This panel forms the front of an insulated cabinet around the chamber's mouth; 1000 are needed a year. Measured from the floor, the cabinet's middle and its front face, it fills the 658 mm between the side panels, from a lower panel's edge at 363 mm to the lid at 1349.

The chamber's mouth is 530 × 730 with 30 mm corners, centred at 778. A plastic surround reaches 4 mm outward from it into the wall, and its lip covers 14 mm. Door magnets 9 mm wide must land on attracting metal, centred on a 598 × 798 rectangle about the same centre.

The upper hinge has M6 screws at x = 278 and 316, height 1218, and takes about 42 N sideways from an 11 kg door. The screws pass through this panel into a tapped steel plate, 6 mm thick, welded behind it. A control header is screwed on at x = ±309, heights 1250 and 1325. Plugs behind its 220 × 64 board, centred at x = 95, height 1270, must be reached. The room is humid.

The magnets need ferrous metal, so this is 1 mm DC01 steel, laser cut, bent and powder coated after welding. Laser cutting takes the large mouth and the small holes in one blank, without tools.

The mouth may end anywhere between 4 and 14 mm from the chamber's face. I put it at 9.5, which makes it 549 × 749 with 39.5 mm corners. The surround's lip then covers the cut edge by 4.5 mm, and 5.5 mm remains for misalignment beside its leg. The steel left at each side is 54.5 mm wide and holds the whole magnet track.

Flanges 20 mm deep at both sides and the top stiffen the sheet and give faces to weld. The bottom stays flat, to butt against the lower panel. The opening behind the board matches its 220 × 64 outline, with 10 mm corners. Hinge holes are 6.6 mm and header holes 4.5, for a little adjustment.

The part in build123d (millimetres):

```python
"""Front frame."""

from build123d import *

W = 660
H = 1350
T = 1
LIP = 20
IN = W / 2 - T
TOP = H - T
MID_Z = 778
CASE_H = 830
ROOF_Z = MID_Z - CASE_H / 2
CLEAR = 4.5
CH_W = 530
CH_H = 730
COVE = 30
FRAME_MOUTH = 9.5
DOOR_H = 824
PIVOT_X = 314
COLLAR = 2
WASHER = 2
END_PLAY = 0.8
HINGE_SCREW_X = (-36, 2)
HINGE_DROP = 21
HINGE_HOLE = 6.6
LOWER_Z, UPPER_Z = MID_Z - DOOR_H / 2 - COLLAR - WASHER, MID_Z + DOOR_H / 2 + COLLAR + 2 * WASHER + END_PLAY
HINGE_Z = (LOWER_Z - HINGE_DROP, UPPER_Z + HINGE_DROP)
HINGE_SCREWS = [(PIVOT_X + x, z) for z in HINGE_Z for x in HINGE_SCREW_X]
HEADER_SCREWS = [(x, z) for x in (-309, 309) for z in (1250, 1325)]
DISPLAY_PCB = (220, 64)
DISPLAY_AT = (95, 1270)
AFT = (0, 1, 0)
CUT = Mode.SUBTRACT


def front(y=0):
    return Plane.XZ.offset(-y)


def side(x=0):
    return Plane.YZ.offset(x)


def plan(z=0):
    return Plane.XY.offset(z)


def drill(plane, points, d, reach=6):
    with Locations(plane), Locations(*points):
        Cylinder(d / 2, 2 * reach, mode=CUT)


def folded(plane, points, start, end, t=T):
    """Bent sheet: the points run round its outside, and it reaches from start to end along the plane's axis."""
    (a, b), (c, d), (e, f) = points[:3]
    with BuildPart() as part:
        with BuildSketch(plane(start)) as section:
            with BuildLine():
                Polyline(*(points if (c - a) * (f - d) > (d - b) * (e - c) else points[::-1]))
                offset(amount=t, side=Side.LEFT, kind=Kind.INTERSECTION)
            make_face()
            for radius in (2 * t, t):
                fillet([section.vertices().sort_by_distance((*corner, 0))[0] for corner in points[1:-1]], radius)
        extrude(amount=end - start, dir=plane(1).origin)
    return part.part


def slab(outline, start, end, window=None):
    """An upright plate or frame with round corners, each outline given as width, height and radius."""
    with BuildPart() as part:
        with BuildSketch(front(start)):
            RectangleRounded(*outline)
            if window:
                RectangleRounded(*window, mode=CUT)
        extrude(amount=end - start, dir=AFT)
    return part.part


def mouth(grow):
    return CH_W + 2 * grow, CH_H + 2 * grow, COVE + grow


def front_panel(seam, end):
    """From the seam just below the door to the top or bottom of the shell, where it is flanged."""
    flat = end - 2 * T if end > seam else end + 2 * T
    with BuildPart() as part:
        add(folded(plan, [(-IN, LIP), (-IN, 0), (IN, 0), (IN, LIP)], seam, flat))
        add(folded(side, [(0, seam), (0, end), (LIP, end)], LIP - IN + T, IN - LIP - T))
        drill(front(), HINGE_SCREWS, HINGE_HOLE)
    return part.part


with BuildPart() as part:
    add(front_panel(ROOF_Z, TOP))
    add(Pos(Z=MID_Z) * slab(mouth(FRAME_MOUTH), 0, T), mode=CUT)
    add(Pos(DISPLAY_AT[0], 0, DISPLAY_AT[1]) * slab((*DISPLAY_PCB, 10), 0, T), mode=CUT)  # reaches the display board's plugs
    drill(front(), HEADER_SCREWS, CLEAR)

result = part.part
```
